- Chassis and dirt bin (2 litres, 0.5 kg) of a pool-floor robot; 50,000 a year.
- Datum: robot's centre, z = 0 on the pool floor, X along travel.
- Cover's rim above: ellipse 312 × 282 mm, 2.4 mm thick, z = 67 at the ends, 91 at the sides. Over each latch a pocket of the cover, 34.6 mm wide, reaches 14.7 mm inside the rim and down to z = 80. The filter lies on a trough of radius 380 along X, lowest at z = 70.5.
- A dry pod, Ø115 to 116.4, hangs to z = 13. No water may bypass the filter there.
- Wheels Ø80 × 22, inner faces at y = ±119; Ø6 knurled axle shanks at z = 40.
- Swivel stems Ø7 at x = ±114. A Ø3 peg on each fork, 16 mm outboard of the stem, rises to z = 54 at most and keeps the fork 4 to 8° clockwise from above; fitted the other way round, 5 to 8°.
- Brush posts Ø6.6 at y = ±75.
- Four latch pins Ø2.5 × 35 at z = 57.5, 5.8 inside the rim at x = ±102, y = ±106. The latches are 28 mm wide and swing out by 61°.
- Suction ahead of and behind the brush, closed by 1.5 mm rubber flaps. Drains take Ø44 × 3 screens above and flaps of the same rubber below. 2.9 mm thread-forming screws hold all flaps.
- Lifted full: 56 N on the latches. Chlorine, sun.

The tray joins nearly everything that touches the floor, so I mould it as one ASA piece with 2.8 mm walls. The bowl opens upward; nozzles, swivel pockets and brush guides open downward and draw with the mould. Only the two wheel arches, with their axle holes, need slides. The latch lugs' necks are undercut by 0.24 mm a side and must strip off their cores. As drawn that fails on the inner side, which is solid with the wall and would be scraped; only the outer finger can spring. The neck must move 0.24 mm toward the wall, so that the finger takes the whole 0.48 mm, as it does when the pin snaps in, and the mould has to leave the finger room to spring there.

The pod hangs in a cup closed below, about 1 mm clear all round, so water has no path past the filter. The cup's floor, 0.3 mm under the pod, also catches it in a fall.

Suction slots of 150 × 14 mm lie at x = ±76. Their nozzles reach down to 6 mm above the pool floor, while the floor round them stays at 12. The drain screens sit on standpipes at z = 24, so sand settles round them.

Axle holes are 5.96 mm for a press fit. Each latch pin snaps into two lugs, slotted so that they spring; lifting loads each lug with 7 N.

The part in CadQuery (millimetres):

```python
"""Tray."""

import math
import cadquery as cq

DRAFT = 0.7  # degrees, on moulded walls, ribs and bosses
WALL = 2.8  # the tray's main wall
SPRUE_D = 5
BOSS_D = 6.6
PILOT_D = 2.4
RIM_A, RIM_B = 156, 141
RIM_END_Z, RIM_ARCH = 67, 24
RING_POINTS = 96
FLOOR_Z = 12
TRAY_ROWS = [(35, 31, 0), (26, 21, 0.025), (18.5, 13.2, 0.085), (12.8, 8, 0.2), (8, 4.7, 0.36), (4.5, 2.5, 0.55), (2, 1.2, 0.77), (0.5, 0.5, 1)]
TRAY_RINGS = 14
LIP_OUT, LIP_IN = 2.7, 4.6  # insets of the lip that stands inside the cover's rim
SLEEVE_R, SLEEVE_WALL, SUMP_Z = 59.2, 2.3, 12.7  # the pod's cup: shut below, so that no water passes the filter, and its floor catches the pod in a fall
SUMP_UNDER = SUMP_Z - SLEEVE_WALL
TRAY_SPRUE_X = -30
INLET_X, INLET_W, INLET_L, INLET_TOP, INLET_LIP_Z = 76, 14, 150, 32, 6  # both nearly as long as the brush: either way one runs ahead of it and one behind
FLAP_T = 1.5
FLAP_SCREW_X = 17.5
FLAP_PIN_Y = 17
FLAP_TAB_Y = 45
FLAP_SQUEEZE = 0.25
DRAIN_X, DRAIN_Y, DRAIN_SLOTS, DRAIN_PITCH = 35, 82, 5, 7.5
SCREEN_D, SCREEN_T, SCREEN_Z = 44, 3, 24  # a screen as fine as the filter on a standpipe over each drain
BRUSH_POST_Y = 75
BRUSH_GUIDE_Z = 26
LATCH_TURN = 49
LATCH_ROOM = 30
LATCH_FOOT = 50.5
LATCH_PIVOT_X, LATCH_PIVOT_Z, LATCH_PIN_D, LATCH_PIN_L = -5.8, 57.5, 2.5, 35
LUGS, LUG_W, LUG_SLOT = [(0, -8.7), (0, 8.7)], 3.6, 5.5
POCKET_Z = 82.5
POCKET_WALL = 2.5
RECESS_X = -10.4
RECESS_WAIST = LATCH_PIVOT_Z + 1.3
WHEEL_R = 40
WHEEL_Y = 119
ARCH_R, ARCH_Y = 44, 114
AXLE_SHANK_D = 6
AXLE_SEAT = 3.5
CASTER_X, CASTER_POCKET_D, CASTER_ROOF, CASTER_TOP = 114, 43, 46, 60.5
STEM_D = 7
PEG_R = 16
PEG_D = 3
PEG_TOP = CASTER_ROOF + 4
FORK_RISE = 4
STEER, TIGHT_STEER = (4, 8), (5, 8)
FILTER_Z = 70.5
FILTER_R = 380


def sin(degrees):
    return math.sin(math.radians(degrees))


def cos(degrees):
    return math.cos(math.radians(degrees))


def tan(degrees):
    return math.tan(math.radians(degrees))


def polar(radius, turn):
    return radius * cos(turn), radius * sin(turn)


def pos(x, y, z=0):
    return cq.Location(cq.Vector(x, y, z))


def spin(degrees, axis=(0, 0, 1)):
    return cq.Location(cq.Vector(0, 0, 0), cq.Vector(*axis), degrees)


def within(places, *points):
    """The points, taken in the coordinates of each place."""
    return [place * pos(*point) for place in places for point in points]


def at(places, part):
    """A copy of the part at each place."""
    return cq.Workplane(obj=cq.Compound.makeCompound([part.val().moved(place) for place in places]))


ENDS = [spin(0), spin(180)]
WHEELS = [end * cq.Location(cq.Plane((0, -WHEEL_Y, WHEEL_R), (1, 0, 0), (0, -1, 0))) for end in ENDS]
CASTERS = [end * pos(CASTER_X, 0) * spin(180) for end in ENDS]
INLETS = [end * pos(INLET_X, 0) for end in ENDS]
DRAINS = [end * pos(DRAIN_X, DRAIN_Y) * spin(180) for end in ENDS]
DRAIN_TABS = within(DRAINS, (FLAP_SCREW_X, 0))
INLET_TABS = within(INLETS, (FLAP_SCREW_X, -FLAP_TAB_Y), (FLAP_SCREW_X, FLAP_TAB_Y))
FLAP_TABS = [tab * pos(0, 0, INLET_TOP) for tab in INLET_TABS] + [tab * pos(0, 0, FLOOR_Z) * spin(180, (1, 0, 0)) for tab in DRAIN_TABS]
FLAP_PINS = [(0, -FLAP_PIN_Y), (0, FLAP_PIN_Y)]
BRUSH_POSTS = [pos(0, -BRUSH_POST_Y), pos(0, BRUSH_POST_Y)]
LATCHES = [pos(RIM_A * cos(t), RIM_B * sin(t)) * spin(math.degrees(math.atan2(RIM_A * sin(t), RIM_B * cos(t))))
           for t in (LATCH_TURN, 180 + LATCH_TURN, 180 - LATCH_TURN, -LATCH_TURN)]


def turned(*profile):
    """A profile of (radius, z) revolved about Z."""
    return cq.Workplane("XZ").polyline(profile).close().revolve(360, (0, 0), (0, 1))


def post(d, root, tip, draft=DRAFT):
    """A boss, pin or hole: d across at its root, and narrower by the draft at its tip."""
    return turned((0, root), (d / 2, root), (d / 2 - abs(tip - root) * tan(draft), tip), (0, tip))


def pilot(mouth, floor, d=PILOT_D):
    """The cored hole for a thread-forming screw, with its lead-in."""
    lead = math.copysign(0.4, floor - mouth)
    return turned((0, mouth), (d / 2 + 0.4, mouth), (d / 2, mouth + lead), (d / 2 - abs(floor - mouth) * tan(0.55), floor), (0, floor))


def rib(length, width, root, tip, draft=DRAFT):
    """A rib, block or slot: length by width at its root, and smaller by the draft at its tip."""
    less = 2 * abs(tip - root) * tan(draft)
    return (
        cq.Workplane(origin=(0, 0, root))
        .rect(length, width)
        .workplane(offset=tip - root)
        .rect(length - less, width - less)
        .loft(ruled=True)
    )


TURNS = [t - 14 * sin(2 * t) for t in (90 + 360 * k / RING_POINTS for k in range(RING_POINTS))]  # closer together at the ends


def rim_z(x):
    return RIM_END_Z + RIM_ARCH * max(0, 1 - (x / RIM_A) ** 2) ** 2


def rim_points(inset, rise):
    return [cq.Vector(x := (RIM_A - inset) * cos(t), (RIM_B - inset) * sin(t), rim_z(x) + rise) for t in TURNS]


def run_out(points, z, lean):
    """The same ring carried on to a level, leaning outward by so many degrees."""
    return [cq.Vector(p.x, p.y, z) + cq.Vector(*polar(tan(lean) * abs(z - p.z), t)) for p, t in zip(points, TURNS)]


def ring(points):
    return cq.Wire.assembleEdges([cq.Edge.makeSpline(points, periodic=True, parameters=list(range(len(points) + 1)))])


def skinned(*bands):
    """The solid inside lofts that follow one another, closed by a flat face at each end."""
    faces = [cq.Face.makeFromWires(ring(bands[0][0])), cq.Face.makeFromWires(ring(bands[-1][-1]))]
    for band in bands:
        skin = cq.Solid.makeLoft([ring(points) for points in band], len(band) == 2)
        faces.extend(face for face in skin.Faces() if face.geomType() != "PLANE")
    return cq.Solid.makeSolid(cq.Shell.makeShell(faces)).fix()


def inward(rings, wall):
    """The rings one wall further in."""
    def normal(i, k):
        along = rings[i][(k + 1) % RING_POINTS] - rings[i][k - 1]
        return along.cross(rings[min(i + 1, len(rings) - 1)][k] - rings[max(i - 1, 0)][k]).normalized()
    return [[p - normal(i, k) * wall for k, p in enumerate(points)] for i, points in enumerate(rings)]


def blend(a, b, width):
    """The smaller of two distances, rounded over a width."""
    return min(a, b) - max(width - abs(a - b), 0) ** 3 / (6 * width * width)


def tray_rings():
    rails = [cq.Edge.makeSpline([cq.Vector(x := (RIM_A - end) * cos(t), (RIM_B - side) * sin(t), FLOOR_Z + f * (rim_z(x) - 0.1 - FLOOR_Z)) for end, side, f in TRAY_ROWS]) for t in TURNS]
    return [[rail.positionAt(i / (TRAY_RINGS - 1)) for rail in rails] for i in range(TRAY_RINGS)]


def tray_body():
    bowl, lip = tray_rings(), rim_points(LIP_OUT, -0.1)
    return cq.Workplane(obj=skinned(bowl, [bowl[-1], lip], [lip, run_out(lip, 104, -1)]))


def tray_room():
    def under_lip(p, top):
        reach, most = math.hypot(p.x, p.y), math.hypot(top.x, top.y) - (top.z - p.z) * tan(1)
        scale = blend(reach, most, 2) / reach
        return cq.Vector(p.x * scale, p.y * scale, p.z)
    lip = rim_points(LIP_IN, 0)
    first, *bowl = [[under_lip(p, top) for p, top in zip(points, lip)] for points in inward(tray_rings(), WALL)]
    return cq.Workplane(obj=skinned([[cq.Vector(p.x, p.y, FLOOR_Z + WALL) for p in first], *bowl], [bowl[-1], run_out(bowl[-1], 106, DRAFT)]))


def over_filter():
    """All that lies above the trough in which the filter sits."""
    return cq.Workplane("YZ", origin=(0, 0, FILTER_Z + FILTER_R)).circle(FILTER_R).extrude(230, both=True)


def wheel_arch(grow=0):
    """In a wheel's coordinates."""
    r = ARCH_R + grow - 0.4
    x, y = polar(r, 2)
    foot = x + (WHEEL_R + y) * tan(2)
    return (
        cq.Workplane(origin=(0, 0, ARCH_Y - WHEEL_Y - grow))
        .moveTo(x, y)
        .threePointArc((0, r), (-x, y))
        .lineTo(-foot, -WHEEL_R)
        .lineTo(foot, -WHEEL_R)
        .close()
        .extrude(110, taper=-1)
    )


def latch_recess(*rows):
    """Rows: level, back wall, width."""
    sections = [cq.Workplane(origin=(0, 0, z)).rect(-2 * back, width).val() for z, back, width in rows]
    return cq.Workplane(obj=cq.Solid.makeLoft(sections, True))


RECESS_LOW = [(14, RECESS_X - 0.6, 47), (LATCH_FOOT - 1, RECESS_X - 0.15, LATCH_ROOM + 0.3), (RECESS_WAIST, RECESS_X, LATCH_ROOM)]
RECESS_HIGH = [(RECESS_WAIST, RECESS_X, LATCH_ROOM), (108, RECESS_X - 0.6, LATCH_ROOM + 1.2)]


def pin_grooves():
    """Carry the ends of a latch's pin upward and outward."""
    r = LATCH_PIN_D / 2 + 0.15
    return (
        cq.Workplane("XZ", origin=(LATCH_PIVOT_X, 0, LATCH_PIVOT_Z - 0.15))
        .moveTo(r, 0)
        .threePointArc((0, r), (-r, 0))
        .lineTo(-r - 0.3, -24)
        .lineTo(6, -24)
        .lineTo(6, -5.5)
        .lineTo(r + 0.07, -5.5)  # the outer lip ends bluntly
        .close()
        .extrude(LATCH_PIN_L, both=True)
        .intersect(rib(40, LATCH_PIN_L + 0.3, LATCH_PIVOT_Z + 2, 20, -DRAFT))
    )


PEG_SLOTS = [(caster * spin(side - (low + high) / 2) * pos(PEG_R, 0), PEG_D + PEG_R * math.radians(high - low)) for caster in CASTERS for side, (low, high) in ((180, STEER), (0, TIGHT_STEER))]
PEG_SLOT_TOP = PEG_TOP + FORK_RISE


def pod_cup():
    top, foot = FILTER_Z + 6, SLEEVE_R - (FILTER_Z + 6 - SUMP_Z) * tan(DRAFT)
    return turned((0, SUMP_Z), (foot - 2, SUMP_Z), (foot, SUMP_Z + 2), (SLEEVE_R, top), (0, top))


def tray_hollows():
    stem = turned((0, CASTER_ROOF), (STEM_D / 2 + 0.7, CASTER_ROOF), (STEM_D / 2 + 0.23, CASTER_ROOF + 0.6), (STEM_D / 2 + 0.1, CASTER_TOP), (0, CASTER_TOP))
    hollows = (
        at(INLETS, rib(INLET_W, INLET_L, INLET_TOP, 0, -DRAFT))
        .union(at(CASTERS, post(CASTER_POCKET_D, CASTER_ROOF, 0, -DRAFT)))
        .union(at(CASTERS, stem))
    )
    for place, length in PEG_SLOTS:  # open at the top, so that the pocket's air gets out
        hollows = hollows.union(at([place], rib(PEG_D + 0.5, length, PEG_SLOT_TOP, CASTER_ROOF, 0)))
    return (
        hollows
        .union(at(BRUSH_POSTS, post(BOSS_D + 0.1, BRUSH_GUIDE_Z, 0, -DRAFT)))
        .union(at(LATCHES, latch_recess(*RECESS_LOW)))
        .union(at(LATCHES, pin_grooves()))
    )


def latch_lug():
    """A fork that the latch's pin snaps up into."""
    r = LATCH_PIN_D / 2
    fork = (
        cq.Sketch()
        .circle(2.75)
        .polygon([(2.75, 0), (2.75, 1.4), (2.1, 3), (2, LUG_SLOT + 1), (1, LUG_SLOT + 2), (-6, LUG_SLOT + 3), (-6, -1.7), (0, -1.7), (2.75, 0)])
        .circle(r, mode="s")
        .polygon([(r - 0.24, 0), (0.24 - r, 0), (0.24 - r, -1), (-r, -1.7), (-4, -1.7), (-4, -3), (4, -3), (4, -1.7), (r, -1.7), (r - 0.24, -1), (r - 0.24, 0)], mode="s")
        .clean()
    )
    slot = (  # lets the lug's finger spring
        cq.Workplane("XZ", origin=(LATCH_PIVOT_X, 0, LATCH_PIVOT_Z + LUG_SLOT / 2))
        .slot2D(LUG_SLOT, 1, 90)
        .extrude(LUG_W / 2, both=True)
    )
    return (
        cq.Workplane("XZ", origin=(LATCH_PIVOT_X, 0, LATCH_PIVOT_Z))
        .placeSketch(fork)
        .extrude(LUG_W / 2, both=True)
        .cut(slot)
    )


inside = FLOOR_Z + WALL
r, top = SCREEN_D / 2, SCREEN_Z + SCREEN_T + 0.5
standpipe = turned((r + 1.5, FLOOR_Z), (r + 1.3, top), (r + 0.1, top), (r - 0.25, top - 0.5), (r - 0.3, SCREEN_Z), (r - 1.8, SCREEN_Z), (r - 1.95, FLOOR_Z))
leaning_wheels = [wheel * pos(0, ARCH_R) * spin(DRAFT, (1, 0, 0)) * pos(0, -ARCH_R) for wheel in WHEELS]
room = (
    tray_room()
    .cut(post(2 * (SLEEVE_R + SLEEVE_WALL), FILTER_Z + 6, FLOOR_Z, -DRAFT))
    .cut(at(leaning_wheels, wheel_arch(WALL - 0.2)))
    .cut(at(LATCHES, latch_recess((FLOOR_Z, RECESS_X - 3.4, 53.4), (LATCH_FOOT - 1, RECESS_X - 3, LATCH_PIN_L + 4), (POCKET_Z - POCKET_WALL, RECESS_X - 2.6, 35))))
    .cut(at(CASTERS, post(CASTER_POCKET_D + 5, CASTER_ROOF + WALL, FLOOR_Z, -DRAFT)))
    .cut(at(CASTERS, post(STEM_D + 5, CASTER_TOP, CASTER_ROOF, -DRAFT)))
    .cut(at([place for place, _ in PEG_SLOTS], rib(PEG_D + 4, PEG_D + 4.4, PEG_SLOT_TOP, CASTER_ROOF, -DRAFT)))
    .cut(at(INLETS, rib(INLET_W + 4.8, INLET_L + 4.8, INLET_TOP, FLOOR_Z, -DRAFT)))
    .cut(at(INLET_TABS, rib(1.6, 2 * FLAP_PIN_Y, INLET_TOP, FLOOR_Z, -DRAFT)))
    .cut(at(INLET_TABS, post(BOSS_D + 0.4, INLET_TOP, FLOOR_Z, -DRAFT)))
    .cut(at(within(INLET_TABS, *FLAP_PINS), post(3.6, INLET_TOP, FLOOR_Z, -DRAFT)))
    .cut(at(DRAINS, standpipe))  # standpipes: the sand settles round them
    .cut(at(DRAIN_TABS, post(BOSS_D, inside + 7, FLOOR_Z, -DRAFT)))
    .cut(at(BRUSH_POSTS, post(BOSS_D + 4, BRUSH_GUIDE_Z, FLOOR_Z, -DRAFT)))
)

axle_hole = turned((0, AXLE_SEAT), (AXLE_SHANK_D / 2 + 0.4, AXLE_SEAT), (AXLE_SHANK_D / 2 - 0.02, AXLE_SEAT - 0.5), (AXLE_SHANK_D / 2 - 0.02, -10), (0, -10))
drain_slots = within(DRAINS, *[(0, (k - (DRAIN_SLOTS - 1) / 2) * DRAIN_PITCH) for k in range(DRAIN_SLOTS)])
tray = (
    tray_body()
    .union(at(INLETS, rib(INLET_W + 4.6, INLET_L + 4.6, inside + 5, INLET_LIP_Z)))  # nozzles that reach toward the pool's floor
    .union(post(2 * SLEEVE_R, FLOOR_Z + 0.5, SUMP_UNDER, 45))  # floor of the pod's cup
    .union(post(SPRUE_D, FLOOR_Z, INLET_LIP_Z, 2).translate((TRAY_SPRUE_X, 0, 0)))
    .cut(room)
    .cut(pod_cup())
    .cut(over_filter())
    .cut(tray_hollows())
    .cut(at(WHEELS, wheel_arch()))
    .union(at(WHEELS, post(AXLE_SHANK_D + 6, AXLE_SEAT, ARCH_Y - WHEEL_Y, -DRAFT)))
    .cut(at(WHEELS, axle_hole))
    .cut(at(LATCHES, latch_recess(*RECESS_HIGH)))
    .cut(at(LATCHES, rib(33, LATCH_ROOM + 2 * POCKET_WALL + 0.4, POCKET_Z - POCKET_WALL, 108, -DRAFT)))  # room for the cover's latch pocket
    .union(at(within(LATCHES, *LUGS), latch_lug()))
    .union(at(FLAP_TABS, post(5, 0, FLAP_T - FLAP_SQUEEZE, 0)))  # flap seats
    .union(at(within(FLAP_TABS, *FLAP_PINS), post(3, 0, 3, 5)))
    .cut(at(INLET_TABS, pilot(INLET_TOP + FLAP_T - FLAP_SQUEEZE, inside)))
    .cut(at(DRAIN_TABS, pilot(FLOOR_Z - FLAP_T + FLAP_SQUEEZE, inside + 5.3)))
    .cut(at(drain_slots, rib(18, 4, FLOOR_Z, inside, 0)))
)

result = tray
```
